A slip clutch protects a steering reducer, and this shaft carries the torque from the reducer's flexible cup down to the clutch plate. Zero is the underside of the cup's boss; depths run down, in mm.

The boss is 12.5 across with a 5 bore and six 2.2 holes on a 9 circle. Below it a hub has a 13 bore, from 0.8 down to a ledge at 6.6, where a 0.5 bronze washer lies. From there a 10.2 hole leads on to 12.5. The clutch lining's face is at 14.0. The steel plate under it, 3 thick, has an 8.2 square hole with 1.1 corner radii, and must be free to rise 0.5 as the lining wears. Then come three disc springs, 8.2 bore, 0.9 thick and each 1.0 high as fitted, the first with its outer edge on the plate, to 20.0, a 0.5 shim and an M8 x 1 nut, 4 high. The springs pull with 965 N; the clutch slips at 7.2 N m at most. We need 16 a year.

Everything but the drive to the plate is round, so it is turned from stainless 303, and one square is milled on it.

From the top: a 4.98 mm pilot centres the cup, and six M2 threads, 4 mm deep, hold it. The head, 12.96 mm across, runs in the hub's bore and bears on the washer, so the springs' 965 N ends there and doesn't pull on the cup. A 10 mm stem passes the hub. The weakest section under torque is the square: 7.2 N m gives at most 16 × 7200 / (π × 8.14³) = 68 MPa in shear there.

The square is 8.14 mm across, which leaves 0.06 mm for the plate to slide; this costs about 1.2° of backlash. It starts 0.5 mm above the plate, for the lining's wear, and ends 0.6 mm inside it, at 16.4. To end 0.3 mm inside is too little: after 0.5 mm of wear the square's corners would stand 0.2 mm below the plate, and once the nut is reset to 965 N the first spring leaves them only 1.0 - 0.9 = 0.1 mm, so they would foul it by 0.1 mm and take load off the plate. With 0.6 mm they are still 0.6 - 0.5 = 0.1 mm inside the plate after that wear.

Below, the stem is 8 mm for the springs, with the M8 x 1 thread starting above the shim so that the nut can press fully home.

CAD program (build123d, mm):

```python
"""Clutch spindle.  Z points up; the underside of the cup's boss, the brief's zero, is at z = -1.5."""

import math
from dataclasses import dataclass
from build123d import *

DOWN = (0, 0, -1)
BELOW = (Align.CENTER, Align.CENTER, Align.MAX)
PITCH = {2: 0.4, 2.5: 0.45, 3: 0.5, 4: 0.7}  # ISO metric coarse
RUN_OUT = 3  # pitches of core hole under a blind thread
LEAD_IN, RING_EDGE = 0.5, 0.3  # chamfers on bores, spigots and shaft ends, and on thin rings


@dataclass(frozen=True)
class Holes:
    """Like holes: their mouths, the way the drill goes, diameter and depth; "plain", "tap" or "ream"; a counterbore or countersink."""

    at: list
    way: tuple
    d: float
    depth: float
    kind: str = "plain"
    through: bool = True
    counterbore: tuple = None
    countersink: float = None

    def places(self, lift=0):
        return [Plane(Vector(p) - Vector(self.way) * lift, z_dir=-Vector(self.way)).location for p in self.at]


def tapped(at, way, m, depth, through=False):
    return Holes(at, way, m, depth, "tap", through)


def cut(*sets):
    """Takes the holes out of the part being built."""
    for h in sets:
        with Locations(*h.places()):
            if h.kind == "tap" and not h.through:
                Cylinder((h.d - PITCH[h.d]) / 2, h.depth + RUN_OUT * PITCH[h.d], align=BELOW, mode=Mode.SUBTRACT)
            Cylinder(h.d / 2, h.depth, align=BELOW, mode=Mode.SUBTRACT)
            if h.counterbore:
                Cylinder(h.counterbore[0] / 2, h.counterbore[1], align=BELOW, mode=Mode.SUBTRACT)
            if h.countersink:
                Cone(h.d / 2, h.countersink / 2, (h.countersink - h.d) / 2, align=BELOW, mode=Mode.SUBTRACT)


def polar(r, angle):
    return r * math.cos(math.radians(angle)), r * math.sin(math.radians(angle))


def bolt_circle(d, count, z, start=0):
    return [(*polar(d / 2, start + 360 * k / count), z) for k in range(count)]


def turned(profile):
    """Revolves a list of (diameter, z) about Z into the part being built."""
    with BuildSketch(Plane.XZ) as section:
        Polygon(*[(d / 2, z) for d, z in profile], align=None)
    revolve(section.sketch, axis=Axis.Z)


@dataclass(frozen=True)
class StrainWave:
    """Catalogue sizes of a cup component set; z = 0 is the circular spline's face on the cup's side."""

    od: float
    width: float
    pcd: float
    hole: float
    teeth_d: float
    cup_d: float
    cup_length: float
    wall: float
    boss_d: float
    boss_t: float
    bore: float
    boss_pcd: float
    boss_hole: float
    hub_d: float
    hub_top: float
    set_z: float
    shaft: float


WAVE_8 = StrainWave(30, 4, 25.5, 2.2, 20.35, 20.2, 15, 0.3, 12.5, 1.7, 5, 9, 2.2, 8.3, 7.1, 5.55, 3)
WAVE_SCREWS = 6
PILOT_L = 1.5
FIT = 0.02  # comes off each spigot
CEILING = 17.5  # the circular spline is screwed up against it
STEER_SEAT = CEILING - WAVE_8.width
CLAMP_GAP = 0.2  # between the hub's foot and the yoke, the part below it that carries the lining
RETAINER_LOW = -8
FELT_FITTED = 1.5
YOKE_TOP = RETAINER_LOW - FELT_FITTED
YOKE_T = 5
SPIGOT_FOOT = YOKE_TOP + CLAMP_GAP
CUP_SEAT = STEER_SEAT - WAVE_8.cup_length
SPINDLE_BORE = 13
SPINDLE_D = 10
SPINDLE_M = 8
SPINDLE_PITCH = 1
PLATE_SQUARE, SQUARE_PLAY = 8.2, 0.06  # the plate slides on the spindle's square, which still stands clear of the thread
SPINDLE_SQUARE = PLATE_SQUARE - SQUARE_PLAY
WASHER_T = 0.5
LEDGE_T = 1.2
LINING_T = 1.5
LINING_RECESS = 0.5
CLUTCH_PLATE_T = 3
SQUARE_OVER = 0.5
SQUARE_SHORT = 0.6  # the square ends so far inside the plate, which rises 0.5 as the lining wears, and so stays clear of the first spring
DISC_FITTED = 1
DISC_SPRINGS = 3
CLUTCH_SHIM, CLUTCH_NUT = (14, 8, 0.5), (13, 4)  # DIN 988: outside, bore, thickness; ISO 8675: across flats, high
LEDGE_Z, LINING_Z = SPIGOT_FOOT + LEDGE_T, YOKE_TOP - YOKE_T + LINING_RECESS
CLUTCH_PLATE_Z = LINING_Z - LINING_T - CLUTCH_PLATE_T
CLUTCH_SHIM_Z = CLUTCH_PLATE_Z - DISC_SPRINGS * DISC_FITTED - CLUTCH_SHIM[2]
SQUARE_TOP, SQUARE_END = LINING_Z - LINING_T + SQUARE_OVER, CLUTCH_PLATE_Z + SQUARE_SHORT
SPINDLE_END = CLUTCH_SHIM_Z - CLUTCH_NUT[1] - SPINDLE_PITCH
SPINDLE_CUP_HOLES = tapped(bolt_circle(WAVE_8.boss_pcd, WAVE_SCREWS, CUP_SEAT), DOWN, 2, 4)
HEAD_D, HEAD_Z = SPINDLE_BORE - 2 * FIT, LEDGE_Z + WASHER_T
SPINDLE_STEM = [(SPINDLE_M - 2 * LEAD_IN, SPINDLE_END), (SPINDLE_M, SPINDLE_END + LEAD_IN), (SPINDLE_M, SQUARE_END), (SPINDLE_D - 2 * RING_EDGE, SQUARE_END), (SPINDLE_D, SQUARE_END + RING_EDGE), (SPINDLE_D, HEAD_Z), (HEAD_D, HEAD_Z)]
SPINDLE_TOP = [(WAVE_8.bore - FIT - 2 * RING_EDGE, CUP_SEAT + PILOT_L), (WAVE_8.bore - FIT, CUP_SEAT + PILOT_L - RING_EDGE), (WAVE_8.bore - FIT, CUP_SEAT), (WAVE_8.boss_d, CUP_SEAT), (HEAD_D, CUP_SEAT - LEAD_IN)]

with BuildPart() as spindle:
    turned([(0, SPINDLE_END), *SPINDLE_STEM, *SPINDLE_TOP[::-1], (0, CUP_SEAT + PILOT_L)])
    with BuildSketch(Plane.XY.offset(SQUARE_TOP)):
        Circle(SPINDLE_D)
        Rectangle(SPINDLE_SQUARE, SPINDLE_SQUARE, mode=Mode.SUBTRACT)
    extrude(amount=SQUARE_END - SQUARE_TOP, mode=Mode.SUBTRACT)
    cut(SPINDLE_CUP_HOLES)

result = spindle.part
```
